At the end of a robot arm, this part turns on a hollow post and carries the bar that holds the wafer blade.

Post shoulder = height 0.

- Two angular contact bearings, 12 x 21 x 5, back to back: the lower at 0, the upper ending at 14.5 under a preload nut 17 mm across and 3 high. Their outer rings are too thin to press.
- Belt 6 wide, 3 mm GT pitch, middle at 6.5, from 22 teeth at 1:2.
- Link cover from 11 to 12.5, opening 45 mm.
- The bar seats at 16 and has a 44 mm recess, 2 deep, and in its middle a 20 mm one that reaches up to 18. Three M3 screws on a 32 mm circle and a 3 mm dowel at radius 17, standing 3 mm out, hold it.
- The bar needs two headings, 38 degrees apart: work and transport.
- Tilt 2.1 N m, torque 1.8 N m.

Doubling 22 teeth gives 44, with tips at 41.3 mm. That is large enough for the lower bearing to sit inside the teeth, which keeps the wrist only 16 mm high. The bearing middles are 9.5 mm apart, so 2.1 N m of tilt loads each with about 220 N.

Above the teeth a 43.97 mm hub passes the cover and enters the bar's recess by 2 mm, which centres the bar; its face sets the level. Face, hub and upper bearing seat are turned in one chucking. The lower seat, behind its shoulder, is then turned from below with the hub clocked to 0.01 mm, so that both seats lie on one axis: a lower seat 0.02 mm off centre would tip the blade by 0.4 mm at 200 mm from the post.

There are two sets of three M3 threads, and two dowel slots, 38 degrees apart. The slots are radial: the hub already centres the bar, and the dowel only sets its heading. A 23 mm recess in the top, 1.5 mm deep, gives the preload nut room; the nut's upper 1.5 mm stands out into the bar's 20 mm recess, with 0.5 mm to spare above it. The bearing seats are 21.02 mm, for bonded rings. Their 0.02 mm of play could tip the blade by as much as an off-centre seat, so before the compound sets, the pulley is turned on its post and tapped until its top face runs true to 0.01 mm near the rim, which is 0.05 mm at 200 mm. 6061-T6, tooth gaps milled.

The part in build123d (millimetres):

```python
"""Wrist pulley."""

import math
from build123d import *

BEARINGS = {"607": (7, 19, 6), "608": (8, 22, 7), "7000": (10, 26, 8), "71801": (12, 21, 5), "6806": (30, 42, 7), "6808": (40, 52, 7), "71813": (65, 85, 10),
            "9008": (90, 106, 8)}
SLIP = 0.03
BOND = 0.02  # play of the thin bearing rings that turn: they are set in retaining compound, as a press would alter their clearance and preload
BELT_PITCH = 3
BELT_LAND = 0.38
BELT_TOOTH = 1.14
TOOTH_TIP_R, TOOTH_FLANK_R, TOOTH_FLANK_SET, TOOTH_CORNER = 0.85, 1.52, 0.61, 0.25  # the 3 mm GT tooth; a flank's centre lies so far beyond its middle
GROOVE_EASE, FACE = 1.35, 10  # a groove has the tooth's form and depth, with radii larger by GROOVE_EASE / teeth, so that the tooth can roll in
INNER_ANGLE, OUTER_ANGLE, BLADE_ANGLE = 65, 169, -25
HEADING = (INNER_ANGLE + OUTER_ANGLE) / 2 - 180  # the reach line; the blade is parked off it
TEETH = {"motor": 18, "lift": 45, "driven": 72, "spline": 32, "shaft": 96, "shoulder": 56, "elbow": 28, "post": 22, "wrist": 44}
WRIST_HUB_D = 44
WRIST_NUT_ROOM_D = 23
WRIST_Z = 381.5
WRIST_NUT_Z = 396
WRIST_TOP = 397.5
BAR_PCD = 32
BAR_THREAD_L = 9
BAR_DOWEL = (17, 0)
BAR_SLOT_DEPTH = 3.5
BAR_SETTINGS = (0, BLADE_ANGLE - HEADING)  # the wrist's hub takes the bar's dowel and screws on the reach line for work, or over the outer link for transport
DOWN = (0, 0, -1)


def polar(r, angle):
    return r * math.cos(math.radians(angle)), r * math.sin(math.radians(angle))


def ring(pcd, count, start=0, centre=(0, 0)):
    """The points of a bolt circle."""
    return [(centre[0] + x, centre[1] + y) for x, y in (polar(pcd / 2, start + k * 360 / count) for k in range(count))]


def at(xy, z, angle=0):
    return Pos(xy[0], xy[1], z) * Rot(0, 0, angle)


def solve(f, low, high):
    for _ in range(50):
        middle = (low + high) / 2
        low, high = (middle, high) if f(middle) * f(low) > 0 else (low, middle)
    return low


def pitch_r(pulley):
    return TEETH[pulley] * BELT_PITCH / math.tau


def tip_d(pulley):
    return 2 * (pitch_r(pulley) - BELT_LAND)


def profile(*corners):
    """Half the section of a turned piece, from (diameter, z) corners."""
    with BuildSketch(Plane.XZ) as section:
        Polygon(*[(d / 2, z) for d, z in corners], align=None)
    return section.sketch


def drill(points, z, d, depth, way=DOWN):
    add([Solid.make_cylinder(d / 2, depth, Plane(origin=(x, y, z), z_dir=way)) for x, y in points], mode=Mode.SUBTRACT)


def dowel_slot(place):
    with BuildSketch(Plane(place)) as slot:
        SlotCenterToCenter(1.5, 3)
    return slot.sketch


def groove(pulley):
    """The tooth gap on +x of a 3MGT pulley: a round bottom in which the belt's tooth beds, two flanks, and round corners."""
    tip, ease = tip_d(pulley) / 2, GROOVE_EASE / TEETH[pulley]
    bottom_r, flank_r = TOOTH_TIP_R + ease, TOOTH_FLANK_R + ease
    bottom = Vector(tip - BELT_TOOTH + bottom_r, 0)  # the centres of the three arcs
    flank = bottom + (math.sqrt((flank_r - bottom_r) ** 2 - TOOTH_FLANK_SET ** 2), -TOOTH_FLANK_SET)
    angle = solve(lambda a: (flank - polar(tip - TOOTH_CORNER, a)).length - flank_r - TOOTH_CORNER, 0, 180 / TEETH[pulley])
    low, high = (flank + (centre - flank).normalized() * flank_r for centre in (bottom, Vector(polar(tip - TOOTH_CORNER, angle))))
    with BuildSketch() as gap:
        with BuildLine():
            Line((tip + 1, 0), polar(tip, angle))
            RadiusArc(polar(tip, angle), high, TOOTH_CORNER)
            RadiusArc(high, low, -flank_r)
            mirror(about=Plane.XZ)
            ThreePointArc(low, (tip - BELT_TOOTH, 0), (low.X, -low.Y))
        make_face()
    return gap.sketch


def grooves(pulley, z):
    return Sketch(PolarLocations(0, TEETH[pulley]) * groove(pulley).face().moved(Pos(0, 0, z)))


def turned_by(angle, points):
    return [tuple(Vector(*p).rotate(Axis.Z, angle))[:2] for p in points]


BAR_SCREWS = ring(BAR_PCD, 3, 60)

height, nut, hub = WRIST_TOP - WRIST_Z, WRIST_NUT_Z - WRIST_Z, WRIST_HUB_D - SLIP
seat, width = BEARINGS["71801"][1] + BOND, BEARINGS["71801"][2]
with BuildPart() as pulley:
    revolve(profile((seat, 0), (tip_d("wrist"), 0), (tip_d("wrist"), FACE), (hub, FACE), (hub, height - 0.3), (hub - 0.6, height), (WRIST_NUT_ROOM_D, height),
                    (WRIST_NUT_ROOM_D, nut), (seat, nut), (seat, nut - width), (seat - 2, nut - width), (seat - 2, width), (seat, width)), Axis.Z)
    extrude(grooves("wrist", 0), FACE, mode=Mode.SUBTRACT)
    for angle in BAR_SETTINGS:
        drill(turned_by(angle, BAR_SCREWS), height, 3, BAR_THREAD_L)
        extrude(dowel_slot(Rot(0, 0, angle) * at(BAR_DOWEL, height)), -BAR_SLOT_DEPTH, mode=Mode.SUBTRACT)

result = pulley.part
```
